Shaft of a 400 W servo motor. Stations are in mm ahead of the mounting face.

- Output: 14 h6 to station 30; key 5 × 5 × 22 with one round end; M4 thread in the end. A hub must stop clear of a pilot ring that ends at 3.
- Seal for a 15 mm shaft, lip at −1.2.
- Front ball bearing, bore 15, from −4 to −15; it locates the shaft both ways, with a 15 × 1 circlip ahead of it. Rear bearing, bore 12, from −86 to −94.
- Rotor core, bore 16, from −23.5 to −73.5, fitted from behind; a 4 mm ring with a 16.1 bore at each end.
- A clamp plate with a 24 bore is slipped on from the front.
- Encoder hub, bore 8, from −100 to −106.5; two set screws at −103.5.
- Loads: 245 N sideways at 19, 74 N endwise, 3.8 N m peak, 5000 rpm.
- 30,000 a year.

Everything here is round and stepped, so the shaft is turned from C45 bar, and its journals are ground between centres.

One 19 mm collar, from −15 to −19.5, stops the front bearing on one side and the first rotor ring on the other. It passes through the clamp plate. Behind it, apart from an undercut, diameters only fall: 16.02 for the core, 15.6, 12.01 and 7.99. Each part slides freely until its own seat. The core's seat is knurled and ground over the crests, gripping by 0.02 mm.

The seal track is 14.95 mm, within 15 h11, so the front bearing slips over it to its 15.01 mm journal. Left as plain C45, at about 200 HB, the track would be too soft: the lip would wear a groove in it and leak. So it is induction-hardened to at least 45 HRC, then plunge-ground, which leaves no spiral marks to pump grease past the lip. The hardened band runs from 3 to −6, to have the lip well inside it. The circlip groove lies in the band too, and so is turned before hardening; all seats are ground after it. The hub's shoulder is at 4, 1 mm clear of the pilot.

Bending stress peaks at the 14.5 mm undercut under the rear end of the front bearing: 6.6 N m gives 22 MPa. It reverses at every turn, so fatigue decides: tripled for the groove's sharp corners it is 66 MPa, far below the 250 MPa or so that C45 endures in rotating bending. A flat 0.5 mm deep takes one of the encoder hub's two set screws.

CAD program (FreeCAD, mm):

```python
"""Shaft. Its origin lies in the mounting face, its keyway and the flat for the encoder's hub toward +x. The core's seat is knurled, then ground over the crests.
From 3 to -6 it is induction-hardened to at least 45 HRC before grinding; the seal track is plunge-ground."""

import math
import FreeCAD as App
import Part
from FreeCAD import Vector

FRONT_T = 11
LEAD_IN = 0.4
FRONT_BEARING, FRONT_BEARING_AT = (15, 35, 11, 21.4), -4  # 6202: bore, outside, width, inner ring
HOUSING_L = 77
TAP_ROOM = 1.5
REAR_BEARING, REAR_BEARING_IN = (12, 28, 8, 17.1), 2  # 6001; it starts this far inside the housing
WAVE_GAP = 1.5
PAD_H = 10.5
SHAFT_D, SHAFT_OUT, TIP_CHAMFER = 14, 30, 0.5  # 60 mm servo shaft: 14 h6 x 30
SHAFT_STEP = 4  # a hub stops on this shoulder, clear of the pilot ring
TRACK_D, TRACK_END = 14.95, -1.9  # DIN 3760 seal track 15 h11, in the middle of its band, so that the bearing slips over it
TRACK_LEAD, LEAD_ANGLE = 0.2, 15  # lead-ins for the seal's lip, the bearing and the rotor core
KEY_W = 5
KEY_L = 22
KEYWAY_DEPTH = 3
END_THREAD, END_CORE, END_THREAD_L, END_CONE_D = 4, 3.3, 15, 6.3  # DIN 332 D centre hole M4
COLLAR_D, CORE_SEAT_D, STUB_D, STUB_CENTRE_D = 19, 16, 8, 3
JOURNAL_GRIP = 0.01
CORE_GRIP = 0.02
KEY_GRIP = 0.02
CLIP_GROOVE_D = 14.3
CLIP_GROOVE_W = 1.1
UNDERCUT_W, UNDERCUT_DEPTH, FLAT_DEPTH, FLAT_L = 1.5, 0.25, 0.5, 6
SHEETS = 100
SHEET_T = 0.5
STACK_AT = -23.5
BALANCE_T = 4
HUB_BORE_L = 6.5
HUB_GAP = 1.5
STACK = SHEETS * SHEET_T
STACK_END = STACK_AT - STACK
RETAINER_AT = FRONT_BEARING_AT - FRONT_BEARING[2]
REAR_AT = -FRONT_T - HOUSING_L
REAR_BEARING_AT = REAR_AT + REAR_BEARING_IN
WAVE_AT = REAR_BEARING_AT - REAR_BEARING[2] - WAVE_GAP
ENCODER_AT = REAR_AT - PAD_H
SHAFT_END = ENCODER_AT - HUB_GAP - HUB_BORE_L
STUB_AT = WAVE_AT + WAVE_GAP / 2


def slope(angle):
    return math.tan(math.radians(angle))


def turned(points):
    """The solid that a closed outline of (radius, z) sweeps about z."""
    outline = Part.makePolygon([Vector(r, 0, z) for r, z in points + points[:1]])
    return Part.Face(outline).revolve(Vector(0, 0, 0), Vector(0, 0, 1), 360)


FRONT_JOURNAL_D, REAR_JOURNAL_D = FRONT_BEARING[0] + JOURNAL_GRIP, REAR_BEARING[0] + JOURNAL_GRIP
OUTPUT_D, STUB_FIT_D = SHAFT_D - 0.005, STUB_D - 0.01
SEAT_D, SPACER_D = CORE_SEAT_D + CORE_GRIP, CORE_SEAT_D - 0.4
SEAT_AT, SEAT_END = STACK_AT + BALANCE_T, STACK_END - BALANCE_T
SHAFT_GROOVES = [(CLIP_GROOVE_D, FRONT_BEARING_AT, CLIP_GROOVE_W), (FRONT_BEARING[0] - 2 * UNDERCUT_DEPTH, RETAINER_AT, UNDERCUT_W),
                 (REAR_BEARING[0] - 2 * UNDERCUT_DEPTH, REAR_BEARING_AT - UNDERCUT_W, UNDERCUT_W)]  # diameter, rear edge, width


def ramp(d0, d1, z, way):
    """A lead-in from diameter d0 at z up to d1, as two points of (radius, z)."""
    return [(d0 / 2, z), (d1 / 2, z + way * (d1 - d0) / 2 / slope(LEAD_ANGLE))]


def shaft_front_outline():
    """Output end, shoulder, seal track and front journal."""
    return [(OUTPUT_D / 2 - TIP_CHAMFER, SHAFT_OUT), (OUTPUT_D / 2, SHAFT_OUT - TIP_CHAMFER), (OUTPUT_D / 2, SHAFT_STEP),
            *ramp(TRACK_D - 2 * TRACK_LEAD, TRACK_D, SHAFT_STEP, -1),
            *ramp(TRACK_D, FRONT_JOURNAL_D, TRACK_END, -1), (FRONT_JOURNAL_D / 2, RETAINER_AT)]


shaft = turned([(0, SHAFT_OUT), *shaft_front_outline(), (COLLAR_D / 2, RETAINER_AT), (COLLAR_D / 2, SEAT_AT), (SEAT_D / 2, SEAT_AT),
                *reversed(ramp(SPACER_D, SEAT_D, SEAT_END - 1, 1)),
                (SPACER_D / 2, REAR_BEARING_AT + LEAD_IN), (SPACER_D / 2 - LEAD_IN, REAR_BEARING_AT),
                (REAR_JOURNAL_D / 2, REAR_BEARING_AT),
                (REAR_JOURNAL_D / 2, STUB_AT + TIP_CHAMFER), (REAR_JOURNAL_D / 2 - TIP_CHAMFER, STUB_AT),
                (STUB_FIT_D / 2, STUB_AT),
                (STUB_FIT_D / 2, SHAFT_END + TIP_CHAMFER), (STUB_FIT_D / 2 - TIP_CHAMFER, SHAFT_END), (0, SHAFT_END)])
for d, rear, width in SHAFT_GROOVES:
    shaft = shaft.cut(turned([(d / 2, rear), (COLLAR_D, rear), (COLLAR_D, rear + width), (d / 2, rear + width)]))

# centre holes
top, down = Vector(0, 0, SHAFT_OUT), Vector(0, 0, -1)
shaft = shaft.cut(Part.makeCylinder(END_THREAD / 2, END_THREAD_L, top, down))
shaft = shaft.cut(Part.makeCone(END_CONE_D / 2, 0, END_CONE_D / 2 / slope(30), top, down))
shaft = shaft.cut(Part.makeCylinder(END_CORE / 2, END_THREAD_L + TAP_ROOM, top, down))
shaft = shaft.cut(Part.makeCone(STUB_CENTRE_D / 2, 0, STUB_CENTRE_D / 2 / slope(30), Vector(0, 0, SHAFT_END)))

# keyway, open at the shaft's tip
r = (KEY_W - KEY_GRIP) / 2
floor = SHAFT_D / 2 - KEYWAY_DEPTH
key_end = SHAFT_OUT - KEY_L
left, right = Vector(floor, -r, key_end + r), Vector(floor, r, key_end + r)
keyway = Part.Wire([
    Part.Arc(left, Vector(floor, 0, key_end), right).toShape(),
    Part.LineSegment(right, Vector(floor, r, SHAFT_OUT + 1)).toShape(),
    Part.LineSegment(Vector(floor, r, SHAFT_OUT + 1), Vector(floor, -r, SHAFT_OUT + 1)).toShape(),
    Part.LineSegment(Vector(floor, -r, SHAFT_OUT + 1), left).toShape(),
])
shaft = shaft.cut(Part.Face(keyway).extrude(Vector(KEYWAY_DEPTH, 0, 0)))

# flat for the encoder's hub
shaft = shaft.cut(Part.makeBox(STUB_D, STUB_D, FLAT_L, Vector(STUB_D / 2 - FLAT_DEPTH, -STUB_D / 2, SHAFT_END)))

result = shaft.removeSplitter()
Part.show(result)
```
